Please design the front and forward floor of a small tracked robot's watertight hull. Coordinates are x rearwards, y from the middle and z from the ground.

The two side walls have their inner faces at y = ±152.5. Their front outline runs through (x, z) = (−248, 272), (−296, 242), (−296, 168), (−243, 81) and (100, 81), and your outside must follow it. At x = 100 the rear floor sheet joins on.

A lamp housing sits on the upright nose. Six M4 screws hold it from inside, at (y, z) = (±139, 199), (±139, 221), (0, 178) and (0, 234). Two M12 cable glands pass at (−42, 208) and (30, 184). A 7 kg battery rests on the floor; allow three times its weight.

The hull works in mud and water at −10 to 40 °C. We build 300 a year.

Every joint here is a possible leak, so the nose, its two slopes and the floor are one sheet with three bends. Seams remain only along its edges.

I use 2 mm S235, which welds easily and is cheap to laser-cut and bend; 300 a year wouldn't repay a press tool. The sheet is 305 mm wide and fits between the walls. Its bends have a 2 mm inside radius, so the outside corners are 4 mm, and the wall plates' corners must match that.

The six screw holes are 5 mm, which gives the M4 screws 0.5 mm of play all round for scatter in the welded hull. The gland holes are 12.3 mm. All eight lie on the flat nose, clear of the bends. The sheet's outer edges are broken by 0.3 mm on both faces, so that paint holds on them and hands aren't cut.

The model, in build123d:

```python
"""Bow sheet."""

import math
from build123d import *

HULL_HALF = 155
SIDE_T = 2.5
SHEET_T = 2
BEND_R = 2
EDGE_BREAK = 0.3  # along the sheet's outline; the holes are drawn sharp. It is too large to tumble, so its blank is brushed on both faces before bending
HULL_INSIDE = HULL_HALF - SIDE_T
FLOOR_Z = 81
DECK_Z = 272
NOSE_X = -296
NOSE_TOP, NOSE_BOTTOM = 242, 168
FLOOR_SEAM_X = 100
BOW = [(-248, DECK_Z), (NOSE_X, NOSE_TOP), (NOSE_X, NOSE_BOTTOM), (-243, FLOOR_Z), (FLOOR_SEAM_X, FLOOR_Z)]
GLAND_HOLE = 12.3  # for M12 glands
LAMP_Z = 213
LAMP_LEAD = (42, -5)
BEZEL_SCREWS = [(y, z) for y in (-139, 139) for z in (199, 221)] + [(0, 178), (0, 234)]  # y, z
AERIAL_AT = (30, 28)
GLANDS = [(-LAMP_LEAD[0], LAMP_Z + LAMP_LEAD[1]), (AERIAL_AT[0], 184)]  # y, z: lamp lead and aerial


def polar(r, angle, about=(0, 0)):
    return about[0] + r * math.cos(math.radians(angle)), about[1] + r * math.sin(math.radians(angle))


def heading(a, b):
    return math.degrees(math.atan2(b[1] - a[1], b[0] - a[0]))


def inset(points, by):
    """An open polyline moved to its left."""
    ways = [heading(a, b) for a, b in zip(points, points[1:])]
    moved = []
    for point, before, after in zip(points, ways[:1] + ways, ways + ways[-1:]):
        half = ((after - before + 180) % 360 - 180) / 2
        moved.append(polar(by / math.cos(math.radians(half)), before + half + 90, point))
    return moved


def rounded(corners):
    """A face from corners (x, y) or (x, y, radius)."""
    with BuildSketch(mode=Mode.PRIVATE) as face:
        with BuildLine():
            Polyline(*[c[:2] for c in corners], close=True)
        make_face()
        for corner in corners:
            if corner[2:] and corner[2]:
                fillet(face.vertices().sort_by_distance((*corner[:2], 0))[0], corner[2])
    return face.sketch


def bent_section(points, t, r):
    """The section of a sheet that bends to the left; the points are on its outside."""
    def corners(line, radius):
        return [line[0], *[(*p, radius) for p in line[1:-1]], line[-1]]
    return rounded(corners(points, r + t) + corners(inset(points, t), r)[::-1])


NOSE_FACE = Plane((NOSE_X, 0, 0), x_dir=(0, -1, 0), z_dir=(-1, 0, 0))


def bow_sheet_as_cut():
    with BuildPart() as bow:
        with BuildSketch(Plane.XZ):
            add(bent_section(BOW, SHEET_T, BEND_R))
        extrude(amount=HULL_INSIDE, both=True)
        with BuildSketch(NOSE_FACE):
            with Locations(*BEZEL_SCREWS):
                Circle(2.5)
            with Locations(*[(-y, z) for y, z in GLANDS]):
                Circle(GLAND_HOLE / 2)
        extrude(amount=-SHEET_T, mode=Mode.SUBTRACT)
    return bow.part


sheet = bow_sheet_as_cut()
t = SHEET_T

def crosses(edge):
    return edge.geom_type == GeomType.LINE and abs(edge.length - t) < 1e-3
with BuildPart() as piece:
    add(sheet)
    cut = [face for face in piece.faces() if len(face.edges()) > 3 and any(map(crosses, face.edges()))]
    chamfer([edge for face in cut for edge in face.edges() if not crosses(edge)], EDGE_BREAK)

result = piece.part
```
